A cabinet door on a mobile robot is held open by a flat stay, 1.9 mm thick, which swings on the door through a 10.3 mm hole. Design the bearing it swings on. It slips over an M5 stud that hangs 10.1 mm below the door's top flange, and a nut 4.7 high clamps it up against that flange. The stay must turn freely while the nut is tight, with its underside 3 mm below the flange, and mustn't drop off; a rubber washer at its other end presses it downward. If someone shoves the open door with 100 N at its handle, the stay pulls sideways with about 500 N. It works indoors and dry, without grease, and 80 are needed a year.

Nut and stay have to be kept apart: the nut clamps this bush, and the stay turns on it. The body is 10 mm across in the stay's 10.3 hole and 3 mm long. The stay is 1.9 thick, so 1.1 mm stays free above it however tight the nut is.

Below, a 16 mm flange, 2 mm thick, carries the stay at the right height and overlaps its hole by nearly 3 mm all round. Bush and nut together take 5 + 4.7 = 9.7 mm of the stud's 10.1, so the stud reaches right through the nut.

A 500 N pull on 10 × 1.9 mm is 26 N/mm², light for 304 stainless steel, which needs no coating that the stay would rub off. The bore is 5.5, an easy slip over M5. It is plain turned work from bar.

CAD program (build123d, mm):

```python
"""Short stay bush, drawn upside down: z = 0 lies against the underside of the door's top flange, and z points down."""

from functools import cache
from build123d import *

COVER = 1.9  # aluminium covers, thin steel
CLEAR = {3: 3.4, 4: 4.5, 5: 5.5, 6: 6.6, 8: 9, 10: 11}
LINTEL_GAP = 1.5
STAY_BUSH = (10, 16, 2)
STAY_DROP = 3, 3 + COVER + LINTEL_GAP  # the stay's underside below the door's flange, and below the lintel


def cut_holes(holes):
    """Cuts holes into the part being built: threads at their major diameter, the tap drill 3 pitches further."""
    tools = []
    for h in holes:
        r, core = h.d / 2, (h.d - h.pitch) / 2
        mouth = [(h.sink / 2, 0.5), (h.sink / 2, 0), (r, r - h.sink / 2)] if h.sink else [(r, 0.5)]
        floor = [(core, -h.depth), (core, -h.depth - 3 * h.pitch), (0, -h.depth - 3 * h.pitch - 0.6 * core)] if h.pitch and h.blind else [(0, -h.depth - 0.6 * r * h.blind)]
        outline = Wire.make_polygon([(x, 0, z) for x, z in [(0, 0.5), *mouth, (r, -h.depth), *floor]])
        tools.append(h.place * Solid.revolve(Face(outline), 360, Axis.Z))
    add(tools, mode=Mode.SUBTRACT)


def turned(profile, holes=()):
    """A round piece from its half section (radius, z), with its drilled holes."""
    with BuildPart() as piece:
        with BuildSketch(Plane.XZ):
            Polygon(*profile, align=None)
        revolve(axis=Axis.Z)
        if holes:
            cut_holes(holes)
    return piece.part


def stay_bush_profile(length):
    body, flange, thick = STAY_BUSH
    return [(CLEAR[5] / 2, 0), (body / 2, 0), (body / 2, length), (flange / 2, length), (flange / 2, length + thick), (CLEAR[5] / 2, length + thick)]


@cache
def make_short_stay_bush():
    return turned(stay_bush_profile(STAY_DROP[0]))


result = make_short_stay_bush()
```
